Two upright posts at the rover's nose carry bars, camera and sensors. They have to stand 44.5 mm outboard of the side rails, and this part fills that gap.

Datum: the rail's outer face, midway between two M6 bolts that lie 14 mm above and below it. The same bolts run on through the post, a 19 mm square tube whose foot is 63 mm below datum. They're fully tightened, and nothing between may cave in. The electronics cover is tied down here too: its 6 mm cord needs a wall ahead of the bolts to loop round, open above and below. The rail's top is 43 mm above datum, and the cord must be reachable over it.

Behind the bolts, a suspension pin leaves 45 mm of room. The post's load is about 1 kg, shaken at 3 g, up to 208 mm above datum. Two a year, for dusty outdoor use.

A hollow spacer does both jobs: it holds the post off the rail, and its front wall takes the cord. I saw it from 44.45 x 50.8 mm box tube in 6061-T6, with the 44.45 mm side across the gap. The 1.6 mm walls keep it light.

Such walls would cave in under tight M6 bolts, so each bolt gets a crush sleeve. The wall on the rail's side is opened to 9.6 mm for it, while the outer wall keeps a 6.6 mm hole on which the sleeve seats. The larger holes are hidden against the rail.

The bolts lie 16.5 mm behind the front face, which leaves 10 mm between wall and sleeve for the 6 mm cord. The tube then reaches 34 mm behind the bolts, inside the 45 allowed. At 126 mm long it starts level with the post's foot and ends 20 mm above the rail. Shaking puts 30 × 208 / 28 = 223 N on each bolt, which is little for M6.

The part in CadQuery (millimetres):

```python
"""Stub, standing on z = 0, with the rail toward -x and the rover's front toward -y.

The datum, on the rail's face midway between the bolts, is at (-22.225, -8.9, 63).
This is the left one; the same piece, turned end for end, serves on the right.
"""

import cadquery as cq

THIN_WALL = 1.6
CLEAR = {3: 3.4, 4: 4.5, 5: 5.5, 6: 6.6, 8: 8.4}
BOLT_RISE = 14
STUB_W, STUB_D, STUB_L, STUB_BOLT = 44.45, 50.8, 126, 16.5
SLEEVE_HOLE = 9.6
SIDES = (1, -1)


def sleeved(at, d, width):
    """A bolt hole through a tube, opened in the near wall for its crush sleeve."""
    near = cq.Workplane("YZ", origin=at)
    return near.circle(d / 2).extrude(width).union(near.circle(SLEEVE_HOLE / 2).extrude(THIN_WALL))


def box_section(w, h, wall):
    return cq.Workplane("XY").rect(w, h).rect(w - 2 * wall, h - 2 * wall)


bar = box_section(STUB_W, STUB_D, THIN_WALL).extrude(STUB_L)
for up in SIDES:
    at = (-STUB_W / 2, STUB_BOLT - STUB_D / 2, STUB_L / 2 + up * BOLT_RISE)
    bar = bar.cut(sleeved(at, CLEAR[6], STUB_W))

result = bar
```
